- Links a height-adjustable hanger to a weeding brush that can be leaned back by hand. One at each end of the brush, 400 a year.
- Datum: the hanger bolt, M6, on the hanger's flat front face; forward, inboard and up from there.
- The hanger is 25 wide. A wing nut clamps this part against it.
- Lean bolt: M6 with a 6 square neck, its axis crosswise, 44 forward at the same height. Its head is inboard. It must not turn while its nut is tightened from the other side.
- The brush's lug swings on that bolt, with its inboard face 17 inboard of the datum.
- Load: 50 N upward, 76 forward of the datum, when the robot is lifted by its brush.
- Muddy water; the left and right ends are mirror images.

Two bolts at right angles ask for an angle: a short leg on the hanger, and a long one running forward beside the lug. It is laser cut from 4 mm 5052-H32 with one bend, then anodised.

Lifting decides the thickness. 50 N x 76 mm twists the short leg with 3.8 N m, which is about 41 MPa of shear in a 20 x 4 mm section. The long leg stands on edge to the load and has only about 13 MPa.

The holes are 6.5 mm squares. The one in the long leg grips the lean bolt's neck, so a single spanner sets the lean.

Both legs are symmetrical about mid-height. The same piece, turned over, therefore fits the other end of the brush, and there is one part to cut and stock. The ends are rounded at 6 mm.

CAD program (CadQuery, mm):

```python
"""Brush arm. An angle with a square hole in each leg: the short one lies on the hanger, on y = 0, and the long one runs forward. Turned over, it serves on the other side."""

import cadquery as cq

HANGER_T = 4
HANGER_R = 4
HANGER_Y = -82
NECK_HOLE = 6.5
ARM_W, ARM_IN = 20, 21  # the arm runs forward, so far inboard of the hanger
LEAN_Y = -34  # the brush swings about a bolt in each arm: leaned back to 60 degrees, its tips stand 80 higher

ARM_Y = HANGER_Y + HANGER_T

reach = LEAN_Y - ARM_Y
bend = HANGER_R + HANGER_T  # the outer radius

arm = (
    cq.Workplane("XY")
    .moveTo(-ARM_IN, reach + ARM_W / 2)
    .lineTo(-ARM_IN, bend)
    .tangentArcPoint((bend - ARM_IN, 0), relative=False)
    .lineTo(ARM_W / 2, 0)
    .lineTo(ARM_W / 2, HANGER_T)
    .lineTo(bend - ARM_IN, HANGER_T)
    .tangentArcPoint((HANGER_T - ARM_IN, bend), relative=False)
    .lineTo(HANGER_T - ARM_IN, reach + ARM_W / 2)
    .close()
    .extrude(ARM_W / 2, both=True)
    .edges("(|X and >Y) or (|Y and >X)")
    .fillet(6)
)
hole = cq.Workplane("XY").box(NECK_HOLE, NECK_HOLE, NECK_HOLE)
arm = arm.cut(hole.translate((0, HANGER_T / 2, 0)))
arm = arm.cut(hole.translate((HANGER_T / 2 - ARM_IN, reach, 0)))

result = arm
```
